Stripped cable sleeves, up to 45 mm across and 200 mm long, and loose braid drop through an opening of 190 x 383 mm in the top of a machine cabinet; two equal parts like this form the chute that leads them toward the bin. The top's underside is 705 mm above the floor, frame tubes reach down to 673 mm, the lintel over the scrap door starts at 551 mm, and the bin's rim is at 337 mm. Beyond the opening's edges there are only 2.7 mm to a bed support on one long side and 4.6 mm to a partition on one short side; a sleeve weighs under 0.5 kg, and 300 parts are needed a year.

The chute must keep the opening's full size, yet one wall has only 2.7 mm of room. Sheet of 1.52 mm leaves 1.2 mm to the bed support and 3.1 mm to the partition, and is ample for light scrap. The sleeves come down lying along the 383 mm side, where the longest has 183 mm to spare; one that turns crosswise is longer than the 190 mm width and could lodge there askew. With the machine switched off, it can be pulled down by hand through the scrap door.

A chute in one piece would need its folds to close into a box on the brake. I split it at two opposite corners instead. Each half is an L with one fold, and the second is the same piece turned half round. The short leg is 193 mm and the long one 384.5 mm outside, so each long leg butts against the inside of the other half's short leg, and the inside measures exactly 190 x 383 mm.

The walls are 180 mm high. Their lower edge is then 525 mm above the floor, below the frame tubes and the lintel, so braid is not thrown onto these ledges, and 188 mm stay free above the bin.

The halves are laser-cut from low-carbon steel, folded, welded under the cabinet's top and powder coated with it.

CAD program (OpenSCAD, mm):

```openscad
// Chute half. z = 0 is its top edge, at the underside of the cabinet's top;
// x and y are measured from the middle of the opening.

$fn = 96;

SHEET = 1.52;
BEND_R = 1.6;

// way of the scrap; these x are measured from the cabinet's middle, these y from its front
DROP_X0 = -62;
DROP_X1 = 128;
DROP_Y0 = 200;
DROP_Y1 = 583;
CHUTE_H = 180;

x = (DROP_X1 - DROP_X0) / 2;
y = (DROP_Y1 - DROP_Y0) / 2;

// Points of an arc around c, from angle a0 to a1.
function arc(c, r, a0, a1) =
    let (n = ceil($fn * abs(a1 - a0) / 360))
    [for (i = [0 : n])
        let (a = a0 + (a1 - a0) * i / n)
        c + r * [cos(a), sin(a)]];

// Section of folded sheet: two walls joined by a bend, BEND_R is the inside radius.
module section() {
    bend = [x - BEND_R, -y + BEND_R];
    polygon(concat(
        [[-x - SHEET, -y - SHEET]],
        arc(bend, BEND_R + SHEET, -90, 0),
        [[x + SHEET, y], [x, y]],
        arc(bend, BEND_R, 0, -90),
        [[-x - SHEET, -y]]
    ));
}

module chute() {
    translate([0, 0, -CHUTE_H])
        linear_extrude(height = CHUTE_H)
            section();
}

chute();
```
